In a slotted 63 mm air cylinder, this part carries the piston's thrust out through the slot. Datum: bore axis and slot centre plane; mm.
- Piston: a blade 26 wide on the axis, held by two 10 m6 pins, 55 long, crossing the axis 28 either side of the middle.
- The sealing band, 20.3 wide, passes through the part over the blade; its top is 21.5 out.
- Slot: 10 wide, from 35 to 51.5 out. From 35 inward it flares at 45° a side into the bore; this is the sealing band's seat, empty along this part.
- The cover strip, 21 wide, passes over the part with its underside 60.5 out.
- Thrust goes to two blocks 78.2 apart, from 12 to 24 beside the centre plane and 61 to 81 out: 2,494 N, reversing.
- A guide is screwed to each end, M4, 42 out.
- 400 a year.

Every feature but the holes and the lug's ends runs straight along the slot, so I extrude the section in 6061-T6, saw it, face it to 80 mm and mill the rest.

Two legs straddle the blade with 0.5 mm of play, and the pins press into them. The bridge starts 22 mm out, which clears the band by 0.5 mm. The body's radius is 30.5 mm, 1 mm inside the bore.

An 8 mm web passes the slot. Its head stops 60 mm out, under the cover strip, and turns sideways into a lug from 13 to 23 mm beside the centre plane. That offset twists the web: 2,494 × 18 / (0.312 × 80 × 8²) = 28 MPa, reversing. Fillets of 5 mm at the web's root and 2 mm under the head ease the corners.

The lug is milled to 78 mm, leaving 0.2 mm between the blocks.

The part in build123d (millimetres):

```python
"""Yoke."""

import math
from build123d import *

BORE = 63
PITCH = {2: 0.4, 3: 0.5, 4: 0.7, 5: 0.8, 6: 1, 8: 1.25, 10: 1.5}  # ISO 261 coarse
BLADE_W = 26
PIN_SEAT = 9.98
PIN_X = 28
YOKE_L, YOKE_R, YOKE_LEG, YOKE_BRIDGE, WEB_T = 80, 30.5, 14, 22, 8
YOKE_PLAY = 0.5  # on the blades, between legs that stay as extruded
WEB_ROOT_R, WEB_HEAD_R = 5, 2  # the thrust twists the web to and fro; its root fillets lie in the band's empty seat
HEAD_R, LUG_Y, LUG_R, LUG_L = (53, 60), (13, 23), 75, 78
GUIDE_SCREW_R = 42
GUIDE_THREAD = 11.5
TO_LEFT = (0, -90, 0)
TO_RIGHT = (0, 90, 0)
TO_FRONT = (90, 0, 0)


def span(u0, u1, v0, v1, radius=0):
    """A rectangle between two pairs of limits."""
    with BuildSketch() as sketch:
        with Locations(((u0 + u1) / 2, (v0 + v1) / 2)):
            if radius:
                RectangleRounded(abs(u1 - u0), abs(v1 - v0), radius)
            else:
                Rectangle(abs(u1 - u0), abs(v1 - v0))
    return sketch.sketch


def outline(*points):
    """A polygon through the points, face up."""
    turn = sum(a[0] * b[1] - b[0] * a[1] for a, b in zip(points, points[1:] + points[:1]))
    with BuildSketch() as sketch:
        Polygon(*(points if turn > 0 else points[::-1]), align=None)
    return sketch.sketch


def near(sketch, *points):
    return [sketch.vertices().sort_by_distance((*p, 0))[0] for p in points]


def corners(sketch):
    """The vertices at which an outline has a kink."""
    kinks = []
    for vertex in sketch.vertices():
        ways = [e.tangent_at(k) for e in sketch.edges() for k in (0, 1) if (e @ k - Vector(vertex)).length < 1e-4]
        if abs(ways[0].dot(ways[1])) < 0.999:
            kinks.append(vertex)
    return kinks


def turned(*points):
    """A solid of revolution about z from (radius, z) points."""
    with BuildPart() as solid:
        with BuildSketch(Plane.XZ):
            add(outline(*points))
        revolve(axis=Axis.Z)
    return solid.part


def tap_drill(d):
    return math.ceil(round((d - PITCH[d]) * 10, 3)) / 10


def drill_depth(depth, pitch):
    return depth + 1.6 * pitch


def tapped(d, depth, pitch=None, core=None):
    """A blind thread toward -z with its tapping hole."""
    pitch, core = pitch or PITCH[d], core or tap_drill(d)
    floor = drill_depth(depth, pitch)
    return turned((0, 0), (d / 2, 0), (d / 2, -depth), (core / 2, -depth), (core / 2, -floor), (0, -floor - core / 2 / math.tan(math.radians(59))))


def yoke_section(gap=BLADE_W + YOKE_PLAY):
    with BuildSketch() as section:
        Circle(YOKE_R)
        add(span(-BORE, BORE, -BORE, -YOKE_LEG), mode=Mode.SUBTRACT)
        add(span(-gap / 2, gap / 2, -BORE, YOKE_BRIDGE, 1.5), mode=Mode.SUBTRACT)
        web = WEB_T / 2
        add(outline((-web, YOKE_BRIDGE + 1), (web, YOKE_BRIDGE + 1), (web, HEAD_R[0]), (LUG_Y[1], HEAD_R[0]), (LUG_Y[1], LUG_R), (LUG_Y[0], LUG_R), (LUG_Y[0], HEAD_R[1]), (-web, HEAD_R[1])))
        fillet(near(section, (-web, YOKE_R), (web, YOKE_R)), WEB_ROOT_R)
        fillet(near(section, (web, HEAD_R[0])), WEB_HEAD_R)
        fillet(corners(section), 1)
    return section.sketch


with BuildPart() as yoke:
    with BuildSketch(Plane.YZ):
        add(yoke_section())
    extrude(amount=YOKE_L / 2, both=True)
    with BuildSketch(Plane.XY.offset(LUG_R)):  # the lug's two thrust faces
        for s in (-1, 1):
            add(span(s * LUG_L / 2, s * YOKE_L, 0, BORE))
    extrude(amount=HEAD_R[1] - LUG_R, mode=Mode.SUBTRACT)
    with Locations(*(Location((s * PIN_X, 0, 0), TO_FRONT) for s in (-1, 1))):
        Hole(PIN_SEAT / 2)
    with Locations(Location((-YOKE_L / 2, 0, GUIDE_SCREW_R), TO_LEFT), Location((YOKE_L / 2, 0, GUIDE_SCREW_R), TO_RIGHT)):
        add(tapped(4, GUIDE_THREAD), mode=Mode.SUBTRACT)

result = yoke.part
```
